A connector plate closes a window on top of a robot's forearm, and the joint between them has to keep to IP40. The plate comes off for service, so the seal must come away cleanly and go back on.

Everything is centred on the window, which is 25 × 64 mm. The aluminium plate is 46 × 75 mm with 4 mm corners and 3 mm thick. Six M3 screws hold it, at x = ±18 mm and y = -32.5, 0 and 32.5 mm. The forearm's pad under it is milled flat. The gap for the seal is 0.8 mm with the screws tight. The seal must not show outside the plate or hang into the window, where wires pass. Air is dry, with a little oil mist. We need 3,000 a year.

With two flat faces and a service joint, a loose sheet gasket is simpler than sealant. NBR stands the oil mist, and a steel-rule die cuts it in one stroke.

The sheet is 1 mm thick, so the 0.8 mm gap squeezes it by 20%. Its outline is 43 × 73 mm with 4 mm corners, and its opening is 28 × 66 mm. Both are set back from the edges of plate and window, by 1.5 mm along the sides and 1 mm at the ends. That leaves a band 7.5 mm wide along the sides and 3.5 mm at the ends.

The six screws pass through 3.4 mm holes in the side bands, which also locate the gasket while the plate goes on. Between each hole and the opening at least 2.3 mm of rubber remains, and 1.8 mm to the outer edge, so no hole breaks the seal.

The setbacks keep the gasket inside the plate's edge and out of the window. Solid rubber keeps its volume, so in the 0.8 mm gap the side bands spread by about 0.9 mm a side and the ends by about 0.4 mm, within the setbacks of 1.5 and 1 mm. Cut flush with plate and window, the side bands would spread from 10.5 to 13.1 mm, about 1.3 mm past each edge, and the ends from 5.5 to 6.9 mm, about 0.7 mm past.

The model, in CadQuery:

```python
"""User gasket."""

import cadquery as cq

GASKET = 1
CLEARANCE = {3: 3.4, 4: 4.5, 5: 5.5, 6: 6.6, 8: 9}
USER_PAD = (46, 75)
USER_WINDOW, USER_BOLTS = (25, 64), (36, 65)
SETBACK = (1.5, 1)  # from the edges of plate and window, at the sides and the ends: room for the squeezed rubber to spread
USER_SPOTS = [(i * USER_BOLTS[0] / 2, j * USER_BOLTS[1] / 2) for i in (1, -1) for j in (1, 0, -1)]
size = (USER_PAD[0] - 2 * SETBACK[0], USER_PAD[1] - 2 * SETBACK[1])
opening = (USER_WINDOW[0] + 2 * SETBACK[0], USER_WINDOW[1] + 2 * SETBACK[1])
corner = 4
thick = GASKET
holes = [(CLEARANCE[3], USER_SPOTS)]
windows = [(opening, 3, (0, 0))]

plate = cq.Workplane("XY").rect(*size).extrude(thick).edges("|Z").fillet(corner)
for diameter, places in holes:
    plate = plate.cut(cq.Workplane("XY").pushPoints(places).circle(diameter / 2).extrude(thick))
for window, radius, place in windows:
    plate = plate.cut(cq.Workplane("XY").center(*place).rect(*window).extrude(thick).edges("|Z").fillet(radius))

result = plate
```
